A servo rotor's magnets are wrapped in a resin-soaked glass bandage, 0.4 mm thick. At each end the bandage runs out on an aluminium end plate, and its cut edge needs lasting protection against lifting and fraying.

Measured inward from the plate's end face:
- The plate's rim is 64 mm outside and 57 mm inside.
- The rim is cylindrical for 6 mm, then widens towards the magnets.
- The bandage stops 1 mm from the end face.
- Balancing putty is put inside the rim later, so its bore must stay open.
- The finished rotor passes through a 68 mm bore with a gap all round.
- 3,000 rpm, up to 130 °C.

6,000 a year.

A thin cap over the rim covers the bandage's edge from outside and from the end. It is turned from aluminium tube: it expands with the plate and does not disturb the magnets' field. At 3,000 rpm its own hoop stress is about 0.3 MPa, so strength does not set the wall.

The bandaged rim is 64.8 mm across. A 65 mm bore leaves 0.1 mm a side for resin, which bonds the ring in place. The outside is 66.8 mm, so the rotor still has 0.6 mm all round in the 68 mm bore.

The skirt is 5.5 mm long and ends 0.5 mm before the rim widens. A 1 mm lip stops against the end face and sets the ring's position. Its opening is 60 mm, which leaves the 57 mm rim bore free for the putty. A lead-in at the skirt's mouth keeps it from scraping up the glass.

CAD program (build123d, mm):

```python
"""Securing ring: z = 0 is the plate's end face, where the lip stops, and the skirt runs inward to -z.

PLATE_RAMP holds heights from the plate's other face, at the magnets.
"""

from build123d import *

BANDAGE_T = 0.4
PLATE_L = 10
PLATE_RIM_D = 64
PLATE_RAMP = (1.5, 4)
SECURING_T, SECURING_LIP_D, SECURING_PLAY = 1, 60, 0.2


def outline(points, plane=Plane.XY):
    """A closed sketch through (x, y) corners; a third number rounds that corner."""
    with BuildSketch(plane) as sketch:
        Polygon(*[p[:2] for p in points], align=None)
        for p in points:
            if len(p) == 3:
                fillet(sketch.vertices().sort_by_distance((p[0], p[1], 0))[0], p[2])
    return sketch.sketch


def half_section(points):
    """The section of a round piece through (radius, z) corners."""
    return outline(points, Plane.XZ)


SECURING_BORE = PLATE_RIM_D + 2 * BANDAGE_T + SECURING_PLAY
SECURING_D = PLATE_RIM_D + 2 * (BANDAGE_T + SECURING_T)
SECURING_L = PLATE_L - PLATE_RAMP[1] - 0.5
SECURING_INSIDE = [(SECURING_BORE / 2 + 0.3, -SECURING_L), (SECURING_BORE / 2, 0.6 - SECURING_L), (SECURING_BORE / 2, 0), (SECURING_LIP_D / 2, 0), (SECURING_LIP_D / 2, SECURING_T)]

with BuildPart() as ring:
    revolve(half_section([*SECURING_INSIDE, (SECURING_D / 2, SECURING_T), (SECURING_D / 2, -SECURING_L)]), Axis.Z)

result = ring.part
```
